Stator sheet for a four-pole, three-phase servo motor, stacked 80 mm long. All radii are from the shaft axis.

The rotor is 64 mm across and needs 0.5 mm of air. The frame's bore is 112 mm; it is heated and shrunk over the stack, and wants 0.18 mm of interference. A 4 mm dowel in the frame reaches in to radius 54 and must clock the stack.

There are 24 slots. Each takes 75 wires of 0.63 mm bare, inside a 0.25 mm film liner, and the wires are drawn in through the slot's mouth. End turns fold out over the stack's ends between radius 46 and 53.

The magnets give 2.35 mWb a pole, 0.72 T in the gap, alternating at 67 Hz. We need 240,000 sheets a year.

At 240,000 a year a progressive die pays, and at 67 Hz ordinary 0.5 mm M400-50A keeps iron loss modest.

The bore is 65 mm and the outside 112.18 mm. The slots widen outward so that the teeth stay parallel, 4.4 mm wide. A slot pitch at the bore is 8.5 mm, so a tooth sees 0.72 × 8.5 / 4.4 = 1.4 T. The slot has about 63 mm² for 23 mm² of bare copper plus enamel, liner and air.

Behind the slots 10.8 mm of yoke remains. Half a pole's flux gives 0.001175 / (0.0108 × 0.08) = 1.36 T there, and the folded end turns find room over it.

The slot mouth is 2.2 mm, wide enough for the wires to pass one after another. The dowel's notch is 4.1 mm wide and its floor lies at radius 53.7. It sits behind a tooth, where it leaves more yoke than it would behind a slot.

The part in CadQuery (millimetres):

```python
"""Stator lamination."""

import math
import cadquery as cq

STATOR_GRIP = 0.18  # shrunk in at 170 C; at its least, 0.135, it grips until the frame is at 147 C
STATOR_D = 112
LAMINATION_T = 0.5
STATOR_BORE = 65
STACK_NOTCH_W = 4.1
STACK_NOTCH_Y = 53.7
SLOTS = 24
SLOT_ANGLE = 360 / SLOTS
SLOT_MOUTH, SLOT_FROM, SLOT_CENTRE, SLOT_R, SLOT_CORNER_R = 2.2, 33.7, 42, 3.3, 0.3


def tan(angle):
    return math.tan(math.radians(angle))


def polar(radius, angle):
    return radius * math.cos(math.radians(angle)), radius * math.sin(math.radians(angle))


def slot_half_width(x):
    """Half the width of the slot on +X, whose flanks leave parallel teeth."""
    return SLOT_R / math.cos(math.radians(SLOT_ANGLE / 2)) - (SLOT_CENTRE - x) * tan(SLOT_ANGLE / 2)


def slot_section(start):
    """The slot on +X from x = start to its round floor."""
    half = slot_half_width(start)
    x, y = polar(SLOT_R, 90 + SLOT_ANGLE / 2)
    return (
        cq.Workplane("XY")
        .moveTo(SLOT_CENTRE + x, y)
        .lineTo(start, half)
        .lineTo(start, -half)
        .lineTo(SLOT_CENTRE + x, -y)
        .threePointArc((SLOT_CENTRE + SLOT_R, 0), (SLOT_CENTRE + x, y))
        .close()
    )


mouth = cq.Workplane("XY").box(SLOT_CENTRE, SLOT_MOUTH, LAMINATION_T, centered=(False, True, False))
slot = (
    slot_section(SLOT_FROM)
    .extrude(LAMINATION_T)
    .edges("|Z and <X")
    .fillet(SLOT_CORNER_R)
    .union(mouth)
)

# notch for the stacking fixture's key, and then for the frame's dowel
notch = (
    cq.Workplane("XY")
    .box(STACK_NOTCH_W, STACK_NOTCH_W, LAMINATION_T, centered=(True, False, False))
    .edges("|Z")
    .fillet(SLOT_CORNER_R)
    .translate((0, STACK_NOTCH_Y, 0))
)

lamination = (
    cq.Workplane("XY")
    .circle((STATOR_D + STATOR_GRIP) / 2)
    .circle(STATOR_BORE / 2)
    .extrude(LAMINATION_T)
    .cut(notch)
)
for i in range(SLOTS):
    lamination = lamination.cut(slot.rotate((0, 0, 0), (0, 0, 1), (i + 0.5) * SLOT_ANGLE))

result = lamination
```
